On the right of a robot's wrist, three lines of 4, 5 and 6 mm make one loose turn round a hollow trunnion and wind up and down as the wrist bends. They need a lid that also presses their rubber clamp.

From the wrist axis and the cheek's outer face, with y toward the elbow:
- cheek outline: radius 60 at the axis, tapering to y 176, where it is 48 high either side with 40 corners;
- the loop stays within 46 of the axis, and the outermost line reaches 11 out of the face;
- the clamp lies at y 78 to 90, z 1 to 34, stands 11.8 out, and wants 0.3 of squeeze;
- M3 threads at (y, z): (-53, 0), (20, ±52), (120, ±45).

Dusty hall, occasional knocks. 150 a year.

The clamp fixes the depth: 11.8 less 0.3 of squeeze is 11.5. That also leaves 0.5 over the outermost line. I keep this floor flat, so the clamp is pressed evenly and the moving lines find no edge to rub on.

Outside, the shell is 14 high, which makes the floor 2.5 thick. It starts on the cheek's own outline and rounds inward, so it has no sharp corner to take a knock.

The room is the cheek's outline set in by 12. Its radius of 48 at the axis clears the loop's 46, and the 12 wide rim has space for all five screws without separate bosses. Their heads bear 4 above the face in 6.5 counterbores. The rim has no groove for a seal, so it is bedded in a thin film of silicone, which keeps the dust out.

PA12, sintered from powder and then painted, needs no mould, which suits 150 a year. It is tough enough for knocks at this wall.

The part in CadQuery (millimetres):

```python
"""Cable cover. y and z start at the wrist axis; x points out of the cheek, whose outer face lies at x = 60."""

import math
import cadquery as cq

CLEAR = 3.4
COUNTERBORE = 6.5
FORK_X = (-72, 60)
RIGHT_CHEEK = (60, 176, 48, 40)
CABLE_COVER = [(0, RIGHT_CHEEK), (6, (59, 175, 47, 39)), (11.5, (56, 171, 44, 36)), (14, (50, 163, 37, 30))]
CABLE_ROOM = FORK_X[1] + CABLE_COVER[2][0]  # between the right cheek and its cover
CABLE_COVER_SCREWS = [(-53, 0), (20, 52), (20, -52), (120, 45), (120, -45)]
SEAT = FORK_X[1] + 4
SUNK = 14


def cheek(x, r, back, half, corner, inset=0):
    """The side view of a cheek or of its cover."""
    r, half, back, corner = r - inset, half - inset, back - inset, corner - inset
    slope = math.atan2(r - half, back)
    t = corner * math.tan((math.pi / 2 - slope) / 2)  # from a corner to the ends of its arc
    u, v = back - t * math.cos(slope), half + t * math.sin(slope)
    return (
        cq.Workplane("YZ", origin=(x, 0, 0))
        .moveTo(0, r)
        .threePointArc((-r, 0), (0, -r))
        .lineTo(u, -v)
        .tangentArcPoint((back, t - half), relative=False)
        .lineTo(back, half - t)
        .tangentArcPoint((u, v), relative=False)
        .close()
    )


face = FORK_X[1]
cover = cq.Workplane(obj=cq.Solid.makeLoft([cheek(face + out, *shape).val() for out, shape in CABLE_COVER], False))
cover = cover.cut(cheek(face, *RIGHT_CHEEK, 12).extrude(CABLE_ROOM - face))

result = (
    cover.copyWorkplane(cq.Workplane("YZ", origin=(SEAT + SUNK, 0, 0)))
    .pushPoints(CABLE_COVER_SCREWS)
    .cboreHole(CLEAR, COUNTERBORE, SUNK)
)
```
